- Keeps a drone's plug-in leg seated in its socket, and lets go by hand.
- Datum: the leg's axis at the underside of its collar; z runs up the leg.
- Leg: 22 mm tube. Collar: 32 mm across and 16 mm high, with its lower edge rounded to 4 mm.
- Stud on the socket: neck 6 mm across and 4.3 mm long, head 9 mm. Its axis is at z = 30, and the neck starts 16 mm from the leg's axis.
- Pull when hooked: 5 to 8 N. A tooth 7.5 mm high locks the leg; drawing it out against this part should take 18 to 30 N.
- Used in gloves, in sun, dew and frost down to -20 °C.
- 120 a year, two on each aircraft.

It must stretch, stand sunlight and cost no mould. So it is cut flat by laser from 4 mm EPDM sheet of 50 Shore A and bends round the collar's rounded edge as it is hooked on.

One end is a ring with a 21.4 mm hole, which grips the 22 mm leg and stays with it. The collar rests on this ring. From there a tab 12 mm wide runs up to the stud. Its hole is placed 3 mm short. Bend and tab together stretch like 30 mm of the 7 x 4 mm waist, and rubber of 50 Shore A has a modulus of about 2.5 MPa: 2.5 x 28 x 3 / 30 = 7 N hooked. Drawing the tooth out adds 7.5 mm: 7 x 10.5 / 3 = 25 N. Both should lie within the ranges asked for and are to be measured. Sheet of 80 Shore A, with about 9.4 MPa, is too stiff: it would pull with 9.4 x 28 x 3 / 30 = 26 N hooked, where 8 N is the most allowed, and with 26 x 10.5 / 3 = 91 N at the tooth, three times the limit.

In 50 Shore A, a waist 7 mm wide makes the tab soft enough for those forces. The hole is 6 mm across like the neck, and a tapered slot below it lets it open over the 9 mm head. Above the hole, 28 mm of tab are left for a gloved hand to pull. The rubber is red, so a strap left unhooked is easily seen.

CAD program (FreeCAD, mm):

```python
"""Leg strap. The origin lies on the leg's axis, under the collar."""

import math

import FreeCAD as App
import Part
from FreeCAD import Vector

LEG_D = 22
SOCKET_OUT = 16
COLLAR_D = 32
COLLAR_L = 16
STRAP_T, STRAP_BEND, STRAP_W, STRAP_TOP, STUD_AT, STUD_D = 4, 4, 12, 42, 14, 6
STRAP_STRETCH = 3  # The strap is drawn bent but slack, with its hole this far below the stud. In 50 Shore A it seats the leg with about 7 N, and 25 N lift the tooth out; 80 Shore A is too stiff


def outline(points):
    """A closed face through (x, y) or (x, y, corner radius)."""
    corners = [Vector(p[0], p[1], 0) for p in points]
    bends = []
    for i, p in enumerate(points):
        corner = corners[i]
        if len(p) < 3 or not p[2]:
            bends.append((corner, None, corner))
            continue
        radius = p[2]
        back = (corners[i - 1] - corner).normalize()
        ahead = (corners[(i + 1) % len(corners)] - corner).normalize()
        half_angle = back.getAngle(ahead) / 2
        reach = radius / math.tan(half_angle)
        middle = corner + (back + ahead).normalize() * (radius / math.sin(half_angle) - radius)
        bends.append((corner + back * reach, middle, corner + ahead * reach))
    edges = []
    for i, (start, middle, end) in enumerate(bends):
        edges.append(Part.LineSegment(bends[i - 1][2], start).toShape())
        if middle is not None:
            edges.append(Part.Arc(start, middle, end).toShape())
    return Part.Face(Part.Wire(edges))


def mirrored_upright(half):
    """A whole outline from its half on one side of the y axis."""
    return half + [(-p[0], *p[1:]) for p in reversed(half)]


STRAP_OUT = SOCKET_OUT + 0.2
STRAP_FOLD = STRAP_OUT - STRAP_BEND


def strap_ring():
    radius = COLLAR_D / 2
    x = math.sqrt(radius**2 - STRAP_FOLD**2)
    left, right = Vector(-x, -STRAP_FOLD, -STRAP_T), Vector(x, -STRAP_FOLD, -STRAP_T)
    wire = Part.Wire([
        Part.Arc(right, Vector(0, radius, -STRAP_T), left).toShape(),
        Part.LineSegment(left, right).toShape(),
    ])
    ring = Part.Face(wire).extrude(Vector(0, 0, STRAP_T))
    return ring.cut(Part.makeCylinder(LEG_D / 2 - 0.3, STRAP_T + 2, Vector(0, 0, -STRAP_T - 1)))


def strap_bend():
    def at(radius, degrees):
        angle = math.radians(degrees)
        return Vector(-STRAP_W / 2, -STRAP_FOLD - radius * math.sin(angle), STRAP_BEND - radius * math.cos(angle))

    inner, outer = STRAP_BEND, STRAP_BEND + STRAP_T
    wire = Part.Wire([
        Part.Arc(at(inner, 0), at(inner, 45), at(inner, 90)).toShape(),
        Part.LineSegment(at(inner, 90), at(outer, 90)).toShape(),
        Part.Arc(at(outer, 90), at(outer, 45), at(outer, 0)).toShape(),
        Part.LineSegment(at(outer, 0), at(inner, 0)).toShape(),
    ])
    return Part.Face(wire).extrude(Vector(STRAP_W, 0, 0))


def keyhole(hook):
    """The stud's round hole, with a slot that narrows to a rounded tip below it."""
    radius, tip_radius = STUD_D / 2, 0.6
    slope = math.atan2(radius, 14)
    tip_y = hook - 14 + tip_radius / math.sin(slope)
    x, y = tip_radius * math.cos(slope), tip_y - tip_radius * math.sin(slope)
    tip_left, tip_right = Vector(-x, y, 0), Vector(x, y, 0)
    # The slot's sides enter the round hole here
    x, y = radius * math.cos(2 * slope), hook - radius * math.sin(2 * slope)
    left, right = Vector(-x, y, 0), Vector(x, y, 0)
    return Part.Face(Part.Wire([
        Part.Arc(tip_left, Vector(0, tip_y - tip_radius, 0), tip_right).toShape(),
        Part.LineSegment(tip_right, right).toShape(),
        Part.Arc(right, Vector(0, hook + radius, 0), left).toShape(),
        Part.LineSegment(left, tip_left).toShape(),
    ]))


def strap_tab():
    """The upright part, from the end of the bend."""
    top, hook = COLLAR_L + STRAP_TOP - STRAP_BEND, COLLAR_L + STUD_AT - STRAP_BEND - STRAP_STRETCH
    half = [(STRAP_W / 2, 0), (STRAP_W / 2 - 2.5, 4, 3), (STRAP_W / 2 - 2.5, 9, 4), (STRAP_W / 2, hook - 2, 8), (STRAP_W / 2, top, 4)]
    tab = outline(mirrored_upright(half)).extrude(Vector(0, 0, STRAP_T))
    hole = keyhole(hook).extrude(Vector(0, 0, STRAP_T + 2))
    hole.translate(Vector(0, 0, -1))
    upright = App.Placement(Vector(0, -STRAP_OUT, STRAP_BEND), App.Rotation(Vector(1, 0, 0), 90))
    return tab.cut(hole).transformed(upright.toMatrix())


result = strap_ring().fuse([strap_bend(), strap_tab()]).removeSplitter()
Part.show(result)
```
